Design the turning centre of a protractor. Origin: journal axis and tool back, with +y towards the blade.

- **Journal:** 6.990 to 6.996 mm.
- **Gear below:** 35.3 mm across, top at height 4.0, but 4.2 over its hub, 25.2 mm across. A 0.5 mm friction ring, 26 mm inside and 31.5 mm outside, is bonded to your part and runs on the gear round that hub.
- **Blade:** 16 mm wide, edge at y = 21, underside at 2.75.
- **Arm:** 2 mm thick with a 9 mm hole, seated at 7.0. Three M2 screws enter from below at 6.3 mm radius, at 0°, 120° and 240° from +y.
- **Vernier:** a 120° arc about −y, 38.4 to 55 mm across, 0.6 mm thick, top at 2.4 and visible from above. M2 screws at (±17, −14.5).
- **Lens bracket:** M2 screws at (±8, −11), height 7.0.
- **Pinion bush:** 7 mm press seat at (−19.4, 0).

The lock squeezes with 265 N, and the blade twists with 0.83 N m. Oily hands. 3,000 a year.

Everything that turns is located from this piece, so the bore, pocket and underside are turned in one chucking. The rest is milled. It is 420 stainless, hardened so that the bore can be honed and the blade's seat ground true to it.

The pocket, 36.2 mm across and 2.7 mm deep, covers the gear with over 0.4 mm to spare round its teeth. A hub 8.97 mm across rises 1.8 mm above the top. It extends the straight bore to 4.0 mm and centres the arm, yet stays 0.2 mm below the arm's top.

The blade lies on a ledge 0.95 mm thick against a flat at y = 21. A relief 0.15 mm deep in the corner lets the wheel finish both faces. On the other side, a 0.6 mm recess with a round shoulder guides the vernier. A chord at y = −20.4, sloping back 14°, uncovers its scale.

The part in FreeCAD (millimetres):

```python
"""Swivel disc; z = 0 is its underside, 1.8 above the tool's back."""

import FreeCAD as App
import Part
from FreeCAD import Vector
from math import cos, radians, sin, tan

LEAF_T = 2.5
STOCK_IN = 21
STOCK_OUT = 37
SPACER_T = 2.5
STOCK_T = 2 * LEAF_T + SPACER_T
DIAL_T, VERNIER_T, SCALE_Z = 0.5, 0.6, 2.4    # the scales lie level, sunk below the rim
PAD_Z = SCALE_Z - DIAL_T
VERNIER_BORE = 38.4
RECESS_W = 18
RECESS_ARC = 124
M2 = 2
M2_CLEAR = 2.2
M2_SINK = 3.4
EDGE = 0.3    # usual chamfer
PLAY = 0.03
MODULE = 0.4
GEAR_TEETH = 87
PINION_TEETH = 10
GEAR_FACE = 2.1
FINE_AT = (-MODULE * (GEAR_TEETH + PINION_TEETH) / 2, 0)
BUSH_SEAT_D = 7
DISC_D, DISC_TOP_D, DISC_TOP = 55, 46.6, 7
DISC_Z = SCALE_Z - VERNIER_T
DISC_T = DISC_TOP - DISC_Z
CHORD_Y, CHORD_SLOPE = -20.4, 14
POCKET_D = 36.2    # covers the gear
HUB_D, HUB_H = 9, 1.8    # lengthens the bearing and pilots the arm
FRICTION_T = 0.5
THRUST_Z = PAD_Z + GEAR_FACE + FRICTION_T
POCKET_DEPTH = THRUST_Z - DISC_Z
VERNIER_SCREWS = [(-17, -14.5), (17, -14.5)]
BRACKET_SCREWS = [(-8, -11), (8, -11)]
ARM_FIX_R, ARM_SCREW_SUNK = 6.3, 0.3    # screwed from the gear pocket
ARM_SCREWS = [(ARM_FIX_R * sin(radians(a)), ARM_FIX_R * cos(radians(a))) for a in (0, 120, 240)]
BLADE_W = STOCK_OUT - STOCK_IN
BLADE_T = 2
BLADE_Z = (STOCK_T - BLADE_T) / 2
LEDGE_T = BLADE_Z - DISC_Z
GUTTER_W, GUTTER_DEPTH = 2.5, 0.15    # grinding relief in the seat's corner
PIVOT_D = 7


def polar(r, angle):
    """The point at the given radius and angle in the XY plane."""
    return Vector(r * cos(radians(angle)), r * sin(radians(angle)), 0)


hub_r = (HUB_D - PLAY) / 2
hub_top = DISC_T + HUB_H
profile = [
    (POCKET_D / 2, 0),
    (DISC_D / 2, 0),
    (DISC_D / 2, VERNIER_T),
    (DISC_TOP_D / 2, DISC_T),
    (hub_r, DISC_T),
    (hub_r, hub_top - EDGE),
    (hub_r - EDGE, hub_top),
    (PIVOT_D / 2, hub_top),
    (PIVOT_D / 2, POCKET_DEPTH + EDGE),
    (PIVOT_D / 2 + EDGE, POCKET_DEPTH),
    (POCKET_D / 2, POCKET_DEPTH),
]
points = [Vector(r, 0, z) for r, z in profile]
disc = Part.Face(Part.makePolygon(points + points[:1])).revolve(Vector(0, 0, 0), Vector(0, 0, 1), 360)

# The blade's seat and ledge; the bevel's foot leads the blade onto it
disc = disc.cut(Part.makeBox(2 * DISC_D, BLADE_W, DISC_T, Vector(-DISC_D, STOCK_IN, LEDGE_T)))
disc = disc.cut(Part.makeBox(2 * DISC_D, GUTTER_W, GUTTER_DEPTH,
                             Vector(-DISC_D, STOCK_IN, LEDGE_T - GUTTER_DEPTH)))

# The vernier's recess, and the sloping chord that bares it
middle_r = (VERNIER_BORE + RECESS_W) / 2
inner_r, outer_r = middle_r - RECESS_W / 2, middle_r + RECESS_W / 2
start, end = -90 - RECESS_ARC / 2, -90 + RECESS_ARC / 2
recess = Part.Wire([
    Part.Arc(polar(inner_r, start), polar(inner_r, -90), polar(inner_r, end)).toShape(),
    Part.Arc(polar(inner_r, end), polar(middle_r, end) + polar(RECESS_W / 2, end + 90),
             polar(outer_r, end)).toShape(),
    Part.Arc(polar(outer_r, end), polar(outer_r, -90), polar(outer_r, start)).toShape(),
    Part.Arc(polar(outer_r, start), polar(middle_r, start) + polar(RECESS_W / 2, start - 90),
             polar(inner_r, start)).toShape(),
])
disc = disc.cut(Part.Face(recess).extrude(Vector(0, 0, VERNIER_T)))
chord = Part.makePolygon([
    Vector(-DISC_D, CHORD_Y, 0),
    Vector(-DISC_D, CHORD_Y + DISC_TOP * tan(radians(CHORD_SLOPE)), DISC_TOP),
    Vector(-DISC_D, -DISC_D, DISC_TOP),
    Vector(-DISC_D, -DISC_D, 0),
    Vector(-DISC_D, CHORD_Y, 0),
])
disc = disc.cut(Part.Face(chord).extrude(Vector(2 * DISC_D, 0, 0)))

disc = disc.cut(Part.makeCylinder(BUSH_SEAT_D / 2, DISC_TOP, Vector(*FINE_AT, 0)))
for x, y in VERNIER_SCREWS + BRACKET_SCREWS:
    disc = disc.cut(Part.makeCylinder(M2 / 2, DISC_TOP, Vector(x, y, 0)))
sink_r = M2_SINK / 2 + ARM_SCREW_SUNK
for x, y in ARM_SCREWS:
    disc = disc.cut(Part.makeCylinder(M2_CLEAR / 2, DISC_TOP, Vector(x, y, 0)))
    disc = disc.cut(Part.makeCone(sink_r, M2_CLEAR / 2, sink_r - M2_CLEAR / 2,
                                  Vector(x, y, POCKET_DEPTH)))

result = disc.removeSplitter()
Part.show(result)
```
